This pulley drives a robot's wrist by a toothed belt, HTD 5M, 15 mm wide, from a 750 W servo motor. Distances are from the motor's flange, outward. The shaft is Ø19, 35 mm long, with a 6 mm key and a Ø22 shoulder that ends at 4 mm; the motor's mounting plate fills the first 5 mm, outside a Ø70 hole. The belt runs from 9 to 24 mm to a pulley of 44 teeth, which has a rim on its inner side only, and the reduction must be 44 : 28. A cover closes the room at 49 mm. Peak torque is 5.5 N m and top speed 5,810 rpm, with constant reversals, in a dry closed box. Yearly demand is 300.

The ratio asks for 28 teeth, which makes the pulley 43.4 mm across. The belt's pull is only 5.5 / 0.0223 = 250 N, so 6061 aluminium does, and its low inertia suits a motor that keeps reversing.

The teeth run from 8 to 25 mm. The other pulley holds the belt on the inner side, so this one has a single rim, outside, 3 mm high. Rim and teeth are one turned piece, with nothing to press on.

At this volume the grooves are drilled, 3.3 mm in diameter, from the motor's side, and their tips are rounded on the mill. The hub on that side is therefore only Ø30, well inside the grooves. Past the rim a Ø34 hub takes an M4 set screw opposite the key, where it can be reached with the belt on. Anodising hardens the teeth.

CAD program (build123d, mm):

```python
"""Motor pulley."""

import math
from typing import NamedTuple
from build123d import *

STOCK = 3
LEAD = 1
BREAK = 0.5  # off the cut edges that a hand meets
PITCH = {3: 0.5, 4: 0.7, 5: 0.8, 6: 1, 8: 1.25, 10: 1.5, 12: 1.75, 16: 2, 18: 1.5}  # by thread size; M18 is a fine thread
DRILL_POINT = 0.3  # a drill's cone, for each mm of its diameter
GLAND_W = 4
GLAND_H = 2.3
NOTCH_W, NOTCH_H = 6, 3  # a notch's width and depth


class Bolts(NamedTuple):
    """A screw circle: thread, diameter, count and the first screw's angle."""
    m: int
    circle: float
    count: int
    first: float = 0

    @property
    def points(self):
        return [polar(self.circle / 2, self.first + 360 * k / self.count) for k in range(self.count)]


class Motor(NamedTuple):
    """A bought servo motor. z = 0 is the face of its flange, +z runs along the shaft."""
    frame: float
    corner: float
    notch: float
    flange: float
    length: float
    cap: float
    pilot_d: float
    pilot: float
    bolts: Bolts
    shaft_d: float
    shaft: float
    key: tuple  # ISO 773: width, height above the shaft
    end_thread: int
    plugs: tuple  # power and brake, encoder: (across, back from the flange, diameter, height)

    @property
    def keyway_r(self):
        return self.shaft_d / 2 + self.key[1] + 0.3


M80 = Motor(80, 13, 15, 8, 112, 12, 70, 3, Bolts(6, 90, 4, 45), 19, 35, (6, 2.5), 6, ((12, 98, 20, 16), (-12, 98, 18, 16)))


def polar(r, angle, centre=(0, 0)):
    return (centre[0] + r * math.cos(math.radians(angle)), centre[1] + r * math.sin(math.radians(angle)))


def corners(u, v, centre=(0, 0)):
    return [(centre[0] + a * u, centre[1] + b * v) for a, b in ((1, 1), (-1, 1), (-1, -1), (1, -1))]


def facing(way, x=0, y=0, z=0):
    """The plane through x, y, z that looks along "+x", "-y" and so on. Its u is x, or y where it looks along x."""
    normal = [(way[1] == a) * (1 if way[0] == "+" else -1) for a in "xyz"]
    return Plane((x, y, z), (0, 1, 0) if way[1] == "x" else (1, 0, 0), normal)


class Flat(NamedTuple):
    """A face milled right across: size is a diameter or (width, height); nothing stands within the diameter inner."""
    name: str
    face: Plane
    size: object
    points: tuple = ((0, 0),)
    inner: float = 0
    high: float = STOCK
    corner: float = 0  # walls stand close by: an end mill of this radius stays within the size


class Boss(NamedTuple):
    """A round pilot that is left standing on a face, cleared out to the diameter outer."""
    name: str
    face: Plane
    d: float
    high: float
    outer: float
    points: tuple = ((0, 0),)


class Bore(NamedTuple):
    """A round seat, opened from the diameter inner; metal may stand up to high above its face. A cored one is cast with stock on wall and floor."""
    name: str
    face: Plane
    d: float
    depth: float
    inner: float = 0
    fit: bool = False
    lead: float = LEAD
    high: float = 0
    points: tuple = ((0, 0),)
    cored: bool = False


class Window(NamedTuple):
    """A slot or a cored opening, (width, height) with round corners, whose walls are milled to size."""
    name: str
    face: Plane
    size: tuple
    corner: float
    depth: float
    high: float = STOCK
    points: tuple = ((0, 0),)

    @property
    def outline(self):
        return shape(corners(self.size[0] / 2, self.size[1] / 2), self.corner)


class Groove(NamedTuple):
    """An O-ring's groove in a face, on the mean diameter d."""
    name: str
    face: Plane
    d: float
    high: float = 0
    points: tuple = ((0, 0),)


class LeadIn(NamedTuple):
    """The chamfer at the mouth of a seat or hole that is cut from its other end, or of a spot face."""
    name: str
    face: Plane
    d: float
    lead: float = LEAD
    high: float = 0
    points: tuple = ((0, 0),)


class Rim(NamedTuple):
    """The edge round a machined face, which is broken."""
    name: str
    face: Plane
    outline: Face
    high: float = 0
    points: tuple = ((0, 0),)

    def beside(self, gap):
        first, *others = self.outline.edges()
        return Face(self.outline.outer_wire().offset_2d(gap, Kind.INTERSECTION)) if others else disc(first.radius + gap)


class Notch(NamedTuple):
    """A zero notch in a face; it points at the face's origin, and its round ends lie on two radii."""
    name: str
    face: Plane
    angle: float
    radii: tuple
    high: float = 1

    @property
    def points(self):
        return [polar(sum(self.radii) / 2, self.angle)]


class Holes(NamedTuple):
    """Drilled, tapped or reamed holes; seat is a counterbore's (diameter, depth); a broken one has a chamfer at its mouth."""
    name: str
    face: Plane
    points: list
    d: float
    depth: float
    kind: str = "drill"
    through: bool = False
    seat: tuple = None
    high: float = 0
    broken: bool = False


def tapped(name, face, points, m, depth, through=False, **more):
    return Holes(name, face, points, m, depth, "tap", through, **more)


def spun(profile, plane=Plane.XY, rounds=()):
    """A body of revolution about the plane's normal, from (radius, height) corners; rounds: (corner's number, radius)."""
    face = shape(profile, rounds)
    return Solid.revolve(Plane.XZ * face, 360, Axis.Z).moved(plane.location)


def shape(points, rounds=()):
    """A polygon as a face; rounds is one radius for all corners, or (corner's number, radius) pairs."""
    face = Face(Wire.make_polygon([(*p, 0) for p in points]))
    face = face if face.normal_at().Z > 0 else -face
    for k, r in rounds if isinstance(rounds, (list, tuple)) else [(k, rounds) for k in range(len(points))]:
        face = face.fillet_2d(r, [face.vertices().sort_by_distance((*points[k], 0))[0]])
    return face


def oblong(length, width, angle=0):
    with BuildSketch() as slot:
        SlotCenterToCenter(length, width, rotation=angle)
    return slot.face()


def block(x0, x1, y0, y1, z0, z1):
    return Solid.make_box(x1 - x0, y1 - y0, z1 - z0, Plane((x0, y0, z0)))


def prism(plane, face, depth, taper=0):
    """A face drawn in x and y, laid on the plane and raised along its normal; a taper narrows it."""
    way = Vector(0, 0, depth)
    return (Solid.extrude_taper(face, way, taper) if taper else Solid.extrude(face, way)).moved(plane.location)


def bevelled(solid, axis, size):
    """A solid with a chamfer round its last face along an axis."""
    return solid.chamfer(size, None, solid.faces().sort_by(axis)[-1].edges())


def disc(r, centre=(0, 0)):
    return Face(Wire.make_circle(r, Plane((*centre, 0))))


def cutter(cut):
    """The room that one machined feature clears."""
    top = cut.high + 1
    if isinstance(cut, Flat):
        outline = shape(corners(cut.size[0] / 2, cut.size[1] / 2), cut.corner or ()) if isinstance(cut.size, tuple) else disc(cut.size / 2)
        one = prism(Plane.XY, outline, top)
    elif isinstance(cut, Window):
        one = prism(facing("+z", z=-cut.depth), cut.outline, cut.depth + top)
    elif isinstance(cut, Groove):
        one = spun([(cut.d / 2 + side * GLAND_W / 2, z) for side, z in ((-1, -GLAND_H), (1, -GLAND_H), (1, top), (-1, top))])
    elif isinstance(cut, Notch):
        one = prism(facing("+z", z=-NOTCH_H), oblong(cut.radii[1] - cut.radii[0], NOTCH_W, cut.angle), NOTCH_H + top)
    elif isinstance(cut, LeadIn):
        r = cut.d / 2
        one = spun([(0, -cut.lead - BREAK), (r - BREAK, -cut.lead - BREAK), (r + cut.lead, 0), (r + cut.lead, top), (0, top)])
    elif isinstance(cut, Rim):
        kept = prism(facing("+z", z=-4 * BREAK), cut.beside(2 * BREAK), 6 * BREAK)
        one = prism(facing("+z", z=-3 * BREAK), cut.beside(BREAK), 4 * BREAK) - bevelled(kept, Axis.Z, 5 * BREAK)
    elif isinstance(cut, Boss):
        r = cut.d / 2
        one = spun([(r, 0), (cut.outer / 2, 0), (cut.outer / 2, top), (r - LEAD - 1, top), (r, cut.high - LEAD)])
    else:
        r = cut.d / 2
        if isinstance(cut, Bore):
            wall = [(r, -cut.depth), *([(r, -cut.lead), (r + cut.lead, 0), (r + cut.lead, top)] if cut.lead else [(r, top)])]
        else:
            wall = [(r, -cut.depth), *([(r, -cut.seat[1]), (cut.seat[0] / 2, -cut.seat[1]), (cut.seat[0] / 2, top)] if cut.seat else [(r, top)])]
            if cut.kind == "tap" and not cut.through:
                core = r - PITCH[cut.d] / 2
                wall = [(core, -cut.depth - 3 * PITCH[cut.d]), (core, -cut.depth), *wall]
            elif cut.kind == "ream":
                wall = [(r - 0.1, -cut.depth - 1), (r - 0.1, -cut.depth), *wall]
            if cut.broken:
                mouth = wall.pop()[0]
                wall += [(mouth, -BREAK), (mouth + BREAK, 0), (mouth + BREAK, top)]
        point = DRILL_POINT * cut.d if isinstance(cut, Holes) and cut.kind == "drill" and not cut.through else 0
        one = spun([(0, wall[0][1] - point), *wall, (0, top)])
    return [one.moved(cut.face.location * Pos(*p)) for p in cut.points]


def machine(cuts):
    """Takes the listed faces, seats and holes out of the part that is being built."""
    if cuts:
        add([solid for cut in cuts for solid in cutter(cut)], mode=Mode.SUBTRACT, clean=False)


def turned(outside, inside):
    outline = (*outside, *inside[::-1])
    return spun([(d / 2, z) for d, z, *_ in outline], rounds=[(k, corner[2]) for k, corner in enumerate(outline) if corner[2:]])


def keyway(motor, z0, z1):
    """ISO 773 keyway in a hub, on +x."""
    return block(0, motor.keyway_r, -motor.key[0] / 2, motor.key[0] / 2, z0, z1)


PULLEY_TEETH = (28, 44)
TEETH_Z = (8, 25)
GROOVE_D, GROOVE_DEPTH, GROOVE_FLARE, TIP_R = 3.3, 2.15, 6, 0.45  # the 5M groove: a round root, flanks that open by so many degrees, and rounded tips
PULLEY_D = [round(5 * teeth / math.pi - 1.14, 2) for teeth in PULLEY_TEETH]
MOTOR_PULLEY_PROFILE = ([(30, 4), (30, TEETH_Z[0]), (PULLEY_D[0], TEETH_Z[0]), (PULLEY_D[0], TEETH_Z[1]), (PULLEY_D[0] + 6, TEETH_Z[1]), (PULLEY_D[0] + 6, 27), (34, 27), (34, M80.shaft)],
                        [(M80.shaft_d + 1, 4), (M80.shaft_d, 4.5), (M80.shaft_d, M80.shaft)])
MOTOR_PULLEY_CUTS = [tapped("set screw", facing("-x", -17, 0, 31), [(0, 0)], 4, 8, True)]


def pulley_outline(k):
    """The toothed rim of the motor's pulley (0) or the wrist's (1), with a tooth on +x."""
    tip, step, root_r = PULLEY_D[k] / 2, 360 / PULLEY_TEETH[k], GROOVE_D / 2
    centre, flank = Vector(tip - GROOVE_DEPTH + root_r, 0), Vector(*polar(1, GROOVE_FLARE))
    square = Vector(*polar(1, GROOVE_FLARE + 90))
    foot, beside = centre + square * root_r, centre + square * (root_r + TIP_R)
    rise = math.sqrt(beside.dot(flank) ** 2 + (tip - TIP_R) ** 2 - beside.length ** 2) - beside.dot(flank)
    corner = beside + flank * rise
    half = [centre - Vector(root_r, 0), foot, foot + flank * rise, corner + (corner.normalized() - square).normalized() * TIP_R, corner.normalized() * tip]
    side = lambda sign, groove: [Vector(p.X, sign * p.Y).rotate(Axis.Z, step * (groove + 0.5)) for p in half]
    with BuildSketch() as rim:
        with BuildLine():
            for groove in range(PULLEY_TEETH[k]):
                before, after = side(-1, groove), side(1, groove)
                ThreePointArc(before[1], after[0], after[1])
                for points in (before, after):
                    Line(*points[1:3])
                    ThreePointArc(*points[2:])
                ThreePointArc(after[4], polar(tip, step * (groove + 1)), side(-1, groove + 1)[4])
        make_face()
    return rim.face()


def belt_grooves(k, z0, z1):
    return prism(facing("+z", z=z0), perforated(disc(PULLEY_D[k] / 2 + 4), pulley_outline(k)), z1 - z0)


def perforated(outline, *holes):
    return Face(outline.outer_wire(), [h.outer_wire() for h in holes])


with BuildPart() as part:
    add(turned(*MOTOR_PULLEY_PROFILE))
    add([keyway(M80, 4, M80.shaft), belt_grooves(0, *TEETH_Z)], mode=Mode.SUBTRACT)
    machine(MOTOR_PULLEY_CUTS)

result = part.part
```
